Inside the robot's wrist a short shaft takes the last axis's drive from a belt pulley to a mitre gear. It lies on the bend axis. Distances are from the wrist centre outward.

- Mitre gear: 12 mm keyed bore, its back at 29.5 mm with a 0.5 mm shim behind it. The mating gear's shaft, 12 mm thick, comes toward the centre at right angles.
- Two bearings 6001 (12 x 28 x 8 mm) in a cap. The first starts at 30 mm. A land 7 mm wide in the cap parts their outer rings, which slide in their seats.
- A slim lip seal, 16 x 24 x 3 mm, sits in that land. It keeps the gears' grease from the belt.
- Pulley: 12 mm keyed bore, belt middle at 63 mm. A cover lies at 73 mm.

The first bearing is on the shaft when it goes into the cap from the gear's side. Peak torque is 2.7 N m, at up to 3,800 rpm. We need 300 a year.

Torque is no problem: 2.7 N m in a 12 mm shaft is 8 MPa. The bearings and the seal set the shape. The shaft is turned from 42CrMo4, 58.5 mm long, and ends 1 mm short of the cover.

Between the bearings stands a collar, 16 mm in diameter and 7.04 mm long. Both inner rings are pressed against it, while the outer rings lie on either side of the cap's 7 mm land. The extra 0.04 mm is the end play, so no shims or nuts are needed to set the bearings.

The collar is also the seal's track, hardened and ground. As the shaft enters from the gear's side, the collar's pulley end meets the lip first. There it starts at 14 mm and rises by a 20° cone, which opens the lip without cutting it.

Keyways 4 mm wide and 12 mm long drive gear and pulley. The inner end stops 13.5 mm from the centre, clear of the mating gear's shaft.

The model, in OpenSCAD:

```openscad
// Cross shaft. The wrist centre is at z = 0, and outward is -z.

$fn = 96;

KEY = [4, 2.5];  // DIN 6885: width, depth in shaft
PLAY = 0.04;  // off the diameter of a pilot
BEARING_GRIP = 0.01;  // k5 on a shaft
EDGE_BREAK = 0.3;

SEAL_NOSE = 20;  // degrees of the cone that opens a seal's lip; each track is hardened and ground
MITRE_BACK = 30;
WRIST_SHAFT_D = 12;
SMALL_BEARING = [12, 28, 8];  // 6001
WRIST_SEAL = [16, 24, 3];
WRIST_NOSE = 14;
LAND_TOP = -MITRE_BACK - SMALL_BEARING[2];
CROSS_LAND = 7;  // between the outer rings; a collar is longer by the end play

CROSS_SHAFT_END = -72;  // from the wrist centre
SHAFT_TIP = -13.5;
CROSS_KEYS = [
    [-MITRE_BACK + 1.5, -MITRE_BACK + 13.5],
    [CROSS_SHAFT_END + 3, CROSS_SHAFT_END + 15]
];
CROSS_SHOULDER = LAND_TOP - CROSS_LAND - PLAY;

journal_r = (WRIST_SHAFT_D + BEARING_GRIP) / 2;  // k5, under a bearing's inner ring
track_r = (WRIST_SEAL[0] - PLAY) / 2;
nose_length = (track_r - WRIST_NOSE / 2) / tan(SEAL_NOSE);  // the cone before the seal's track

module shaft() {
    rotate_extrude()
        polygon([
            [0, CROSS_SHAFT_END],
            [journal_r - EDGE_BREAK, CROSS_SHAFT_END],
            [journal_r, CROSS_SHAFT_END + EDGE_BREAK],
            [journal_r, CROSS_SHOULDER],
            [WRIST_NOSE / 2, CROSS_SHOULDER],
            [track_r, CROSS_SHOULDER + nose_length],
            [track_r, LAND_TOP - EDGE_BREAK],
            [track_r - EDGE_BREAK, LAND_TOP],
            [journal_r, LAND_TOP],
            [journal_r, SHAFT_TIP - EDGE_BREAK],
            [journal_r - EDGE_BREAK, SHAFT_TIP],
            [0, SHAFT_TIP]
        ]);
}

module keyway(d, z0, z1) {
    width = KEY[0];
    depth = KEY[1];
    hull()
        for (z = [z0 + width / 2, z1 - width / 2])
            translate([d / 2 - depth, 0, z])
                rotate([0, 90, 0])
                    cylinder(d = width, h = depth + 1);
}

difference() {
    shaft();
    for (key = CROSS_KEYS)
        keyway(WRIST_SHAFT_D, key[0], key[1]);
}
```
